- Four of these lock the tilt of a picture tube's deflection yoke once it has been aligned: 240,000 a year.
- Each sits between the glass and the yoke's front rim, spaced at 90 degrees.
- Datum: the tube's axis, and the plane of the yoke's front rim.
- Glass: a cone at 45 degrees to the axis, radius 56.8 mm at the rim's plane, narrowing towards the neck.
- Yoke: inner edge of the rim at radius 63.2 mm. Its bore runs back parallel to the glass, about 4.5 mm off it.
- The yoke weighs 0.95 kg and must not creep after adjustment.
- Pushed in by hand from the wide side, then bonded to the glass.
- Air at about 55 °C, for years; the glass must not be scratched.

The gap under the rim is about 4.5 mm and changes a little with each yoke's tilt, so the piece has to jam at whatever depth it meets. A 10 degree taper does that. It is 3.7 mm thick at the neck end, which slips under the rim, and 6.5 mm at the outer end, which can't.

EPDM rubber suits warm air and glass. At the middle the wedge is 5.1 mm thick, and the rim presses about 0.5 mm into it. That tenth of squeeze keeps it tight without forcing the yoke aside.

The underside is cut to the cone, so the bond has full contact and the wedge doesn't rock. The top is flat and serves as the parting face for transfer moulding. In plan it is 14 x 16 mm with 2 mm corners, enough to hold between two fingers. The thin end stays blunt, because a feather edge would tear and fill badly.

The model, in CadQuery:

```python
"""Wedge. Seated on the tube's cone; the yoke's rim squeezes it by a tenth.

The origin is the middle of the flat top; Y points towards the neck and Z away from the glass.
neck() and WEDGE_AT are in the tube's own frame: Y is its axis, and the plane of the yoke's front rim is at y = 277.2.
"""

import cadquery as cq

TUBE_W = 596
TUBE_H = 458
TUBE_R = 30
NECK_D = 29.1
NECK_END = 432
FUNNEL = [(92, TUBE_W, TUBE_H, TUBE_R), (128, 556, 426, 50), (164, 480, 370, 70), (200, 366, 292, 78), (232, 254, 216, 76), (262, 150, 150, 70)]
WEDGE_AT = cq.Location(cq.Plane((0, 277.5, 63.6), (1, 0, 0), (0, 0.82, 0.57)))


def neck():
    return (
        cq.Workplane("XY")
        .moveTo(30, 304)
        .lineTo(72, FUNNEL[-1][0])
        .lineTo(0, FUNNEL[-1][0])
        .lineTo(0, NECK_END + 11)
        .lineTo(7.5, NECK_END + 11)
        .lineTo(7.5, NECK_END)
        .lineTo(NECK_D / 2, NECK_END)
        .lineTo(NECK_D / 2, 342)
        .tangentArcPoint((30, 304), relative=False)
        .close()
        .revolve(360, (0, 0, 0), (0, 1, 0))
    )


wedge = (
    cq.Workplane("XY")
    .rect(14, 16)
    .extrude(-8)
    .edges("|Z")
    .fillet(2)
    .cut(cq.Workplane(obj=neck().val().moved(WEDGE_AT.inverse)))
)

result = wedge
```
